This finger bolts to the left jaw of an angular gripper and closes against an opposite finger. Origin: the jaw's pivot; u along the jaw, v outward.

- The jaw's end is 6.4 mm high and lies between v -3 and 1, with its tip at u 17.2. M2.5 threads at u 8.5 and 14.2, at the jaw's mid-height, take 8 mm screws from outside and are 4 mm deep.
- The gripper's centre line runs 5 mm inward of the pivot. The fingers meet flat on it with the jaw 10° out; fully open is 15°.
- The gripper's body ends 2.8 mm ahead of the pivot and is higher than the jaw; the finger must clear it at every angle.
- The grip point lies at least 28 mm ahead of the pivot.
- It holds pins, wires and thin parts up to 4 mm, and must centre a wire.
- It takes 6 N outward at the grip point.
- 3,000 a year, dry indoor use.

I mill the finger's outline from 6061 and leave it bright. A 4 mm wall lies on the jaw's outer face, which gives the 8 mm screws all 4 mm of thread, and a shoulder bears on the jaw's tip. The outline cutter would leave a radius between these two faces and keep the jaw from seating, so I mill them from the inner side with a square end mill. Fully open, the wall's rear end clears the gripper's body by 1.2 mm.

The gripping face leans 10° to the jaw, so it lies flat on the centre line when shut. It runs from 27.6 to 33.2 mm ahead of the pivot, with a notch of 1.1 mm radius, 0.3 mm deep, at 31.2 mm for a wire. Shut, the two notches leave 0.6 mm between them, so a thinner wire would lie loose there. A notch only 0.1 mm deep would hold it, but its edges would meet a 4 mm wire at 13° instead of 22°, and friction could keep that wire off centre. So thin wires get a finer notch of their own at 29.2 mm, of 0.3 mm radius and 0.1 mm deep, which I cut along the face from the inner side with a 0.6 mm ball cutter. I ask the opposite finger's designer for the same one; shut, these two leave 0.2 mm. A wire of 0.2 mm or less is still not centred: only the flat face beside the notches holds it. The brief names no thinnest wire, so whether one that thin must be centred is for the lead engineer to say. Fully open, the pair leaves 4.9 mm at the narrowest place.

The back slopes inward by 40°, and the finger drops from 12.6 mm high at the root to 8 mm at the hook. The thinnest section is 2.2 mm, behind a 2.6 mm throat radius. With 6 N about 5.3 mm away, its stress is 6 x 5.3 / 6.5 = 5 MPa.

The model, in FreeCAD:

```python
"""Left finger. x is u, y is v, and z = 0 is the jaw's mid-height. The names call the jaw a lever."""

import math
import FreeCAD as App
import Part
from FreeCAD import Vector

BREAK = 0.2  # chamfer on the top face's edges
PIVOT_Y = 5
LEVER_L = 17.2
LEVER_OUT = 1
SCREW_U = [8.5, 14.2]  # M2.5 at 5.7 pitch
JAW_PINCH = 10  # the hooks close flat on each other at this angle
FINGER_REAR, FINGER_WALL = 5.5, 4  # the wall that is screwed to the jaw
FINGER_TOP, FINGER_H, HOOK_H = 7.7, 12.6, 8
FINGER_KNEE, FINGER_SLANT = 17, 40  # where the back turns inward, and by how much
FINGER_IN = -4.3  # v of the inner face behind the hook
FINGER_STEP, STEP_R = 18.4, 3  # where the finger is cut down to the hook's height
HOOK_FROM, HOOK_TO = 27.6, 33.2  # along the closed hook face, from the pivots
THROAT_R, HOOK_R, BACK_R = 2.6, 0.5, 1
NOTCH_AT, NOTCH_R, NOTCH_DEPTH = 31.2, 1.1, 0.3  # centres a wire or pin of more than 0.6 mm
FINE_AT, FINE_R, FINE_DEPTH = 29.2, 0.3, 0.1  # a finer notch centres thinner wires, down to just over 0.2 mm
FINGER_HOLE = 2.7
FINGER_OUT = LEVER_OUT + FINGER_WALL
FINGER_LOW = FINGER_TOP - FINGER_H


def turned(u, v, degrees):
    """The point (u, v) turned about the origin."""
    a = math.radians(degrees)
    return u * math.cos(a) - v * math.sin(a), u * math.sin(a) + v * math.cos(a)


def finger_blank():
    """The shoulder bears on the jaw's tip. The hook's face lies on the centre line when the jaw stands at JAW_PINCH."""
    heel, toe = [Vector(*turned(x, -PIVOT_Y, -JAW_PINCH)) for x in (HOOK_FROM, HOOK_TO)]
    back, nose = Vector(*turned(1, 0, -FINGER_SLANT)), Vector(*turned(1, 0, -JAW_PINCH))
    knee = Vector(FINGER_KNEE, FINGER_OUT)
    tip = knee + back * ((toe - knee).dot(nose) / back.dot(nose))
    throat, shoulder = Vector(heel.x, FINGER_IN), Vector(LEVER_L, LEVER_OUT)
    points = [Vector(FINGER_REAR, FINGER_OUT), Vector(FINGER_REAR, LEVER_OUT), shoulder, Vector(shoulder.x, FINGER_IN), throat, heel, toe, tip, knee]
    plan = Part.Face(Part.makePolygon(points + points[:1]))
    plan.translate(Vector(0, 0, FINGER_LOW))
    blank = plan.extrude(Vector(0, 0, FINGER_H))
    for corner, radius in [(throat, THROAT_R), (heel, HOOK_R), (toe, HOOK_R), (tip, BACK_R), (knee, BACK_R)]:
        middle = corner + Vector(0, 0, FINGER_LOW + FINGER_H / 2)
        edge = min(blank.Edges, key=lambda e: e.CenterOfMass.distanceToPoint(middle))
        blank = blank.makeFillet(radius, [edge])
    u, v = turned(NOTCH_AT, NOTCH_DEPTH - NOTCH_R - PIVOT_Y, -JAW_PINCH)
    return blank.cut(Part.makeCylinder(NOTCH_R, 4 * FINGER_H, Vector(u, v, -2 * FINGER_H)))


finger = finger_blank()
finger = finger.makeChamfer(BREAK, [e for e in finger.Edges if abs(e.CenterOfMass.z - FINGER_TOP) < 1e-4])

# the hook is cut down to the upper part
hook_low = FINGER_TOP - HOOK_H
step = Part.makeBox(HOOK_TO, 2 * HOOK_TO, FINGER_H, Vector(FINGER_STEP, -HOOK_TO, hook_low - FINGER_H))
inner = Vector(FINGER_STEP, 0, hook_low)
step = step.makeFillet(STEP_R, [e for e in step.Edges if e.CenterOfMass.distanceToPoint(inner) < 1e-4])
finger = finger.cut(step)

for u in SCREW_U:
    finger = finger.cut(Part.makeCylinder(FINGER_HOLE / 2, FINGER_WALL, Vector(u, FINGER_OUT, 0), Vector(0, -1, 0)))

# the fine notch, along the hook's whole height
u, v = turned(FINE_AT, FINE_DEPTH - FINE_R - PIVOT_Y, -JAW_PINCH)
finger = finger.cut(Part.makeCylinder(FINE_R, 2 * FINGER_H, Vector(u, v, -FINGER_H)))

result = finger
Part.show(result)
```
